The dry compartment of a flooded pool robot, 100,000 a year, holds a 112 x 37 x 68 mm battery, a 172 x 54 mm board and two 36 mm gearmotors 71 mm long, at 3 m depth. From the hull's floor under the robot's middle, the motors' mounting faces lie 83 mm to each side, 44.2 ahead and 48.7 up, each with a plate on three screws at 29.5 mm radius and a 36 x 2 O-ring; a pump motor hangs from the cover, 15 ahead, down to 89 up; the cover lands at 117.7 with a 192 x 3.5 O-ring and sixteen screws, five each 108.8 ahead and 39.4 behind at 42 mm pitch, three each side at 104.8, 84 and 35 ahead and 14 behind. The board lies 101 up on four screws, 81 mm each side, 87 and 45 ahead; a clamp over the battery takes two at the same height, 81 each side and 14 behind. Hull screws come up 58 mm each side, 54 ahead and 16 behind; a basket begins 47 behind, and a roller housing of 55.6 radius lies about a line 128.8 ahead and 26.8 up.

The board is wider than the space between the motors' outer fittings, so the box has two levels. A deep sump 148 mm wide takes the motors and the battery, and a tray 192 mm wide above it takes the board. The sump's narrow sides leave room for seals and gears outside, and its front clears the roller housing.

PP-GF30 is stiff and indifferent to chlorine. Walls are 4 mm. The largest flat, about 101 x 148 mm, sees 0.5 x 0.03 x 101² / 4² = 10 MPa at 3 m.

The flange carries a raised groove, 4.6 mm wide and 2.7 deep, which squeezes the 3.5 mm cord by 23 %. The screws stand outside it, so their holes can't leak inward. The groove's outer wall is 3 mm thick, so that it runs 0.6 mm into their bosses: at 2 mm it would end 0.4 mm short of them, and leave a fin of mould steel too thin to last. Round bosses bring each motor port out to its face, with a recess for the O-ring. Low walls on the floor nest the battery. Everything draws up or down but the two ports, which take a slide each.

The part in CadQuery (millimetres):

```python
"""Sealed box. x runs to the robot's left, y toward its rear, z up; the hull's floor, on which the box stands, is at z = 23."""

from math import cos, radians, sin, tan
import cadquery as cq

SIDES = (1, -1)  # left, right
LEAN = tan(radians(1))  # usual draft
SLIM = tan(radians(0.6))  # draft of ribs, bores and long cores
PILOT_D = 2.8
BOSS_D = 7.6
PILOT_DEPTH = 11
AXLE_Y, AXLE_Z = 91.5, 80
MODULE = 1.5
RING_TEETH = 84
PINION_TEETH = 20
GEAR_CENTRES = MODULE * (RING_TEETH - PINION_TEETH) / 2
MOTOR_ANGLE = -10
MOTOR_Y, MOTOR_Z = -AXLE_Y + GEAR_CENTRES * cos(radians(MOTOR_ANGLE)), AXLE_Z + GEAR_CENTRES * sin(radians(MOTOR_ANGLE))
TUB_WALL = 3
FLOOR_Z = 20
BOX_WALL, BOX_Z, SHELF_Z, FLANGE_Z = 4, 33, (108, 112), 138
SUMP, TRAY = (74, -71.3, 30), (96, -100, 30.6)  # half width, front, rear
GROOVE_W = 4.6
GROOVE_H = 2.7
FLANGE_W = 14
SCREW_LINE = 8.8
COVER_Z = FLANGE_Z + GROOVE_H
DRIVE_X = 83
BOX_SCREWS = [(x, y) for x in range(-84, 85, 42) for y in (TRAY[1] - SCREW_LINE, TRAY[2] + SCREW_LINE)] + [(s * (TRAY[0] + SCREW_LINE), y) for s in SIDES for y in (-84, -35, 14)]
BOX_FEET, BOX_FOOT_D = [(s * 58, y) for y in (-54, 16) for s in SIDES], 8.6
BOARD_Y = -66
BOARD_Z = 124
BOARD_SCREWS = [(s * 81, y) for s in SIDES for y in (-21, 21)]
CELL_D = 18.6
BATTERY_Y = 6.2
CLAMP_X = 81
CLAMP_Y = 14
MOTOR_D = 36
PORT_BOSS_D = 44.6
EAR_R = 29.5
RING_GROOVE = (19.8, 22.6, 1.5)
UP, DOWN = 1, -1


def level(z):
    """A horizontal workplane at height z."""
    return cq.Workplane("XY", origin=(0, 0, z))


def posts(plane, points, way, d, length, lean=0.0):
    """Round bosses or pins, d across at their start, that grow by lean a side for each mm."""
    start, along = cq.Vector(0, 0, 0), cq.Vector(0, 0, way)
    if lean:
        pin = cq.Solid.makeCone(d / 2, d / 2 + lean * length, length, start, along)
    else:
        pin = cq.Solid.makeCylinder(d / 2, length, start, along)
    return plane.pushPoints(points).eachpoint(lambda loc: pin.moved(loc), True)


def polar(r, angle):
    return r * cos(radians(angle)), r * sin(radians(angle))


def rounded(half, y0, y1, z, r, grow=0.0):
    """A rectangle with round corners, centred in x, at height z."""
    points = [(x * (half + grow), y, z) for x, y in ((1, y0 - grow), (1, y1 + grow), (-1, y1 + grow), (-1, y0 - grow))]
    wire = cq.Wire.makePolygon([cq.Vector(*p) for p in points], close=True)
    return wire.fillet2D(max(r + grow, 0.5), wire.Vertices())


def ruled(*wires):
    return cq.Workplane(obj=cq.Solid.makeLoft(list(wires), True))


def tapered(half, y0, y1, z0, z1, r, lean):
    """A drafted block with round corners: these sizes at z0, growing by lean toward z1."""
    return ruled(rounded(half, y0, y1, z0, r), rounded(half, y0, y1, z1, r, lean * abs(z1 - z0)))


EARS = [polar(EAR_R, a) for a in (0, 120, 240)]
DRIVE_PORTS = [cq.Workplane(cq.Plane(origin=(s * DRIVE_X, MOTOR_Y, MOTOR_Z), xDir=(0, 1, 0), normal=(s, 0, 0))) for s in SIDES]


def box_form(sunk):
    """A deep sump for motors and battery under a wide tray for the board."""
    sump, tray = (lambda z, grow: rounded(*SUMP, z, 6, grow - sunk)), (lambda z, grow: rounded(*TRAY, z, 12, grow - sunk))
    low, high, top = SHELF_Z[0] + sunk, SHELF_Z[1] + sunk, FLANGE_Z + 4 * bool(sunk)
    return ruled(sump(BOX_Z + sunk, (BOX_Z + sunk - low) * SLIM), sump(low, 0), tray(high, (high - FLANGE_Z) * SLIM), tray(top, (top - FLANGE_Z) * SLIM))


def flange_band(z, inner, outer, height):
    """A band round the box's rim, between two distances from its outer wall."""
    band = cq.Solid.extrudeLinear(rounded(*TRAY, z, 12, outer), [rounded(*TRAY, z, 12, inner)], cq.Vector(0, 0, height))
    return cq.Workplane(obj=band)


floor, feet = BOX_Z + BOX_WALL, FLOOR_Z + TUB_WALL
box = box_form(0).union(ruled(rounded(*TRAY, FLANGE_Z - BOX_WALL, 12, FLANGE_W - 0.1), rounded(*TRAY, FLANGE_Z, 12, FLANGE_W)))

# The ring and three bosses that a motor plate is screwed to
port_depth = DRIVE_X - SUMP[0] + 3
for port in DRIVE_PORTS:
    box = box.union(posts(port, [(0, 0)], DOWN, PORT_BOSS_D, port_depth, SLIM))
    box = box.union(posts(port, EARS, DOWN, BOSS_D + 0.6, port_depth, LEAN))

box = (
    box.union(posts(level(feet), BOX_FEET, UP, BOX_FOOT_D, BOX_Z - feet + 1, SLIM))
    .union(posts(level(FLANGE_Z - 11), BOX_SCREWS, UP, BOSS_D, 8, LEAN))
    .union(posts(level(COVER_Z), BOX_SCREWS, DOWN, BOSS_D, GROOVE_H + 1))
    .union(flange_band(FLANGE_Z, -BOX_WALL, 3 + GROOVE_W - 2, GROOVE_H))  # the groove's outer wall, 3 thick, runs into the screw bosses
    .cut(flange_band(FLANGE_Z, -2, GROOVE_W - 2, GROOVE_H))
    .cut(box_form(BOX_WALL))
)

# The bore that centres the motor, a recess for the O-ring round it, and three screw holes
for port in DRIVE_PORTS:
    box = (
        box.cut(posts(port, [(0, 0)], DOWN, MOTOR_D + 0.5, 16, -SLIM))
        .cut(posts(port, [(0, 0)], DOWN, MOTOR_D + 2 * (RING_GROOVE[1] - RING_GROOVE[0]), RING_GROOVE[2]))
        .cut(posts(port, EARS, DOWN, PILOT_D, PILOT_DEPTH - 0.6))
    )

# Deep holes for thread-forming screws, with draft
box = box.cut(posts(level(COVER_Z), BOX_SCREWS, DOWN, PILOT_D + 0.1, 15, -SLIM))
box = box.cut(posts(level(feet), BOX_FEET, UP, PILOT_D, PILOT_DEPTH))

seats = [*((x, BOARD_Y + y) for x, y in BOARD_SCREWS), *((s * CLAMP_X, CLAMP_Y) for s in SIDES)]
box = box.union(posts(level(BOARD_Z), seats, DOWN, 6.4, BOARD_Z - SHELF_Z[1], LEAN))
box = box.cut(posts(level(BOARD_Z), seats, DOWN, 2.3, 9))

# The battery's nest
nest = (
    tapered(3 * CELL_D + 2.6, BATTERY_Y - CELL_D - 2.6, 50, floor - 1, floor + 16, 4, -SLIM)
    .intersect(box_form(BOX_WALL / 2))
    .cut(tapered(3 * CELL_D + 0.4, BATTERY_Y - CELL_D - 0.4, 60, floor - 2, floor + 17, 2, SLIM))
)

result = box.union(nest)
```
